Our coil car lifts steel coils in a saddle: an open-bottomed box under a shallow V, pushed up by one cylinder at its middle. Please design the box's long side.

Measure up from the saddle's flat lower rim, and outward from its middle.
- The V's plate is 910 long. Its underside rises outward at 15°, lies 152 mm above the rim at 195 from the centre line, and ends 247 out.
- Two end walls meet your inner face at 195. Their outer faces stand 450 either way from the middle.
- The seat for the cylinder's rod, 255 long, meets the same face from 15 to 65 above the rim.

Bending comes from the 8,750 kg acceptance load spread along the saddle: 85.8 kN × 0.91 m/8 = 9.8 kN m, shared by two sides. It works 15 years in scale dust and oil. We need 24 a year.

The wall has to join the sloping plate, the end walls and the rod's seat, and carry half of 9.8 kN m. I cut it from S355 plate, which welds to all of them and needs no tooling for 24 pieces a year.

It is 30 thick. At its inner face, 152 high, the section modulus is 30 × 152²/6 = 115,500 mm³, so 4.9 kN m gives 42 MPa.

The edge under the V is milled to 15°, which makes the outer face 160 high. It then lies on the plate over its whole thickness instead of touching along one corner. The outer face stands 225 from the centre line, so 22 mm of the V's plate is left beyond it for a fillet weld.

The length of 910 matches the V's plate and leaves 5 beyond each end wall, a corner for the weld there. The rim is faced after welding and stress relief, and the wall is painted.

CAD program (OpenSCAD, mm):

```openscad
// Long wall. Outer face up, rim on y = 0. Up in use is -y here: the edge at that end is bevelled to lie on the coil plate, under the V.

$fn = 96;

SADDLE_L = 910;
SADDLE_W = 450;
SADDLE_H = 185;
WALL_T = 30;
VEE = 15;  // slope of each coil plate
COIL_PLATE_W = 250;
COIL_PLATE_T = 20;
VEE_Z = COIL_PLATE_W * sin(VEE);
POCKET_Y = SADDLE_W / 2 - WALL_T;

// Height of the coil plates' underside above the saddle's rim, as a negative number, at y from the centre line.
function vee_back(y) = VEE_Z + COIL_PLATE_T / cos(VEE) - abs(y) * tan(VEE) - SADDLE_H;

module wall() {
    rotate([90, 0, 90])
        linear_extrude(height = SADDLE_L, center = true)
            polygon([
                [0, 0],
                [0, WALL_T],
                [vee_back(SADDLE_W / 2), WALL_T],
                [vee_back(POCKET_Y), 0]
            ]);
}

wall();
```
